In a robot's wrist, two equal gears 90 mm apart must turn the same way. A third gear between them passes the motion on. Heights are measured from the housing's face.
- The outer gears: module 1.5, 30 teeth, 20 degree pressure angle, teeth from 6 to 16 mm up.
- A fixed pin midway carries a 6001 ball bearing (12 x 28 x 8) from 5 to 13 mm up. Below the bearing the pin has a 16 mm collar.
- The gear must stay on the bearing without any other support.
- A cover closes the room 18 mm up, with walls 28 mm either side of the line of centres.
- Peak torque 20 N m, both ways, in grease.
- The gear must come off for service. Its teeth can't be ground after hardening.
- One to a robot, 1,500 robots a year.

Halfway between two 30-tooth gears 90 mm apart, the idler must also have 30 teeth. Its 10 mm face lines up with theirs and stays 2 mm under the cover.

Each mesh pushes with 20/0.0225 = 0.89 kN, and both push the same way, so the bearing sees 1.8 kN at peak. A 6001 can stand 2.4 kN at rest. Tooth bending is about 165 MPa and reverses each turn, which is why I use case-hardened 16MnCr5.

The bearing's outer ring is held inside the gear: a 24 mm lip on one side, a groove for a circlip on the other. The lip passes freely over the pin's 16 mm collar. A 36 mm hub makes the gear 15 mm long, to hold bearing and lip, and ends 1 mm off the housing. The 28 mm bore is ground 0.01 mm tight after hardening. About 6 mm of metal remains between the groove and the tooth roots.

The part in CadQuery (millimetres):

```python
"""Idler gear. z = 0 is the teeth's end under the cover, 16 mm up from the housing's face; z points down to the housing."""

import math
import cadquery as cq


def polar(r, angle, centre=(0, 0)):
    return centre[0] + r * math.cos(math.radians(angle)), centre[1] + r * math.sin(math.radians(angle))


LEAD = 0.5
PRESS = 0.01
module, teeth, face, bore, hub, length = 1.5, 30, 10, 28, 36, 15
BORE_STEP = (24, 11, 15)  # the lip behind a bearing
BACKLASH = 0.08
GROOVE = (29.4, 1.7, 3)


def half_tooth(module, teeth, r, play=BACKLASH):
    """Half the angle of a 20 degree involute tooth at radius r."""
    pitch_r, pressure = module * teeth / 2, math.radians(20)
    here = math.acos(min(pitch_r * math.cos(pressure) / r, 1))
    return math.degrees((math.pi * module / 2 - play) / (2 * pitch_r) + math.tan(pressure) - pressure - math.tan(here) + here)


radii = [module * (teeth / 2 + k) for k in (-1.25, -0.6, 0.2, 1)]
flank = [(r, half_tooth(module, teeth, r)) for r in radii]
step = 360 / teeth

profile = cq.Workplane("XY").moveTo(*polar(radii[0], -flank[0][1]))
for k in range(teeth):
    up, down = ([polar(r, k * step + side * a) for r, a in flank] for side in (-1, 1))
    if k:
        profile = profile.lineTo(*up[0])
    profile = (
        profile.lineTo(*up[1])
        .threePointArc(up[2], up[3])
        .lineTo(*down[3])
        .threePointArc(down[2], down[1])
        .lineTo(*down[0])
    )
gear = profile.close().extrude(face)

collar = (
    cq.Workplane("XY", origin=(0, 0, face))
    .circle(hub / 2)
    .extrude(length - face)
    .faces(">Z").edges().chamfer(LEAD)
)

# The ground part of the bore, then the lip, with their lead-ins
seat_r = (bore - PRESS) / 2
lip_r, lip_start = BORE_STEP[0] / 2, BORE_STEP[1]
inside = (
    cq.Workplane("XZ")
    .polyline([
        (0, 0), (seat_r + LEAD, 0), (seat_r, LEAD), (seat_r, lip_start),
        (lip_r + LEAD, lip_start), (lip_r, lip_start + LEAD),
        (lip_r, length - LEAD), (lip_r + LEAD, length), (0, length),
    ])
    .close()
    .revolve(360, (0, 0), (0, 1))
)

groove_d, groove_start, groove_end = GROOVE
groove = (
    cq.Workplane("XY", origin=(0, 0, groove_start))
    .circle(groove_d / 2)
    .circle(5)
    .extrude(groove_end - groove_start)
)

result = gear.union(collar).cut(inside).cut(groove)
```
